- An upright guide inside a clamshell grab, one on each side. It keeps the crosshead that works both shells from tilting, so that the piston rod is not bent.
- Datum: the grab's axis, at the height of the shell pivots; y outward, z up.
- It is fixed to a column of 50.8 mm square tube that leans inward toward the top by 12°. The column's inner face is at y = 152 at z = 132, and at y = 89 at z = 430.
- The crosshead reaches out to y = 54. Shoes on it, from y = 54 to 70, embrace the guide from both sides, with 16.5 mm between them.
- The shoes are 110 mm long and sweep from z = 138 to z = 424.
- Load: with the jaws open or half shut and one shell blocked, a tilting moment of 5.3 kN·m on the two guides together. Near shut, both lips press on the same lump, so at most half of that.

The column leans but the crosshead travels straight, so the fin is a wedge: one edge follows the column, the other stands upright at y = 57. That leaves 3 mm to the crosshead and 13 mm of overlap with the shoes. The fin runs from z = 132 to 430, 6 mm past the shoes at each end, with its free corners rounded.

It is 15.88 mm S355 plate, which gives the shoes 0.3 mm of play a side. Laser-cut plate is flat enough for that slow movement. Its thickness is less sure: rolled plate may come about 1 mm over size, and the shoes leave only 0.6 mm in all. So the shoes are welded on round an offcut of the fin's own plate, with a 0.3 mm shim on each side.

With a shell blocked, the shoe's end presses with about 5.3 kN·m / (2 × 73 mm) = 36 kN. With the jaws open this acts 46 mm from the column. Spread over some 130 mm of fin, that is about 305 MPa. At the fin's top end, where less of it shares the load, and with the jaws half shut, it may come to about 350 MPa. This is the steel's limit and rests on a rough spread of load, so it has to be tested.

The part in build123d (millimetres):

```python
"""Guide fin. Gives a leaning column an upright edge for the crosshead's shoes, so that unequal loads on the shells don't bend the piston rod."""

import math
from build123d import *

T16 = 15.88
GRAB_W = 420
GRAB_IN = GRAB_W / 2 + 6
COLUMN_W = 50.8
COLUMN_KINK = 75
COLUMN_LEAN = 12
FIN_Y = 57
FIN_LOW = 132
FIN_TOP = 430


def polar(r, angle, about=(0, 0)):
    return (about[0] + r * math.cos(math.radians(angle)), about[1] + r * math.sin(math.radians(angle)))


def heading(a, b):
    return math.degrees(math.atan2(b[1] - a[1], b[0] - a[0]))


def face_of(arcs):
    """A face from arcs (start, middle, end), each tied to the next by a straight line."""
    edges = []
    for (a, m, b), (following, _, _) in zip(arcs, arcs[1:] + arcs[:1]):
        if math.dist(a, b) > 1e-6:
            edges.append(Edge.make_three_point_arc(a, m, b))
        if math.dist(b, following) > 1e-6:
            edges.append(Edge.make_line(b, following))
    face = Face(Wire(edges))
    return face if face.normal_at().Z > 0 else -face


def turn_at(a, p, b):
    return (heading(p, b) - heading(a, p) + 180) % 360 - 180


def rounded(*corners):
    """A polygon; a corner (x, y, r) is rounded."""
    arcs = []
    for a, p, b in zip(corners[-1:] + corners[:-1], corners, corners[1:] + corners[:1]):
        r, turn = p[2] if len(p) > 2 else 0, turn_at(a, p, b)
        half = math.radians(turn / 2)
        run, inward = r * abs(math.tan(half)), heading(a, p) + turn / 2 + math.copysign(90, turn)
        arcs.append((polar(run, heading(p, a), p), polar(r / math.cos(half) - r, inward, p), polar(run, heading(p, b), p)))
    return face_of(arcs)


def column_face(z):
    """How far out the columns' outer faces lie at height z."""
    return GRAB_IN - (z - COLUMN_KINK) * math.tan(math.radians(COLUMN_LEAN))


depth = COLUMN_W / math.cos(math.radians(COLUMN_LEAN))
with BuildPart() as fin:
    with BuildSketch(Plane.YZ):
        add(rounded((FIN_Y, FIN_LOW, 6), *((column_face(z) - depth, z) for z in (FIN_LOW, FIN_TOP)), (FIN_Y, FIN_TOP, 6)))
    extrude(amount=T16 / 2, both=True)

result = fin.part
```
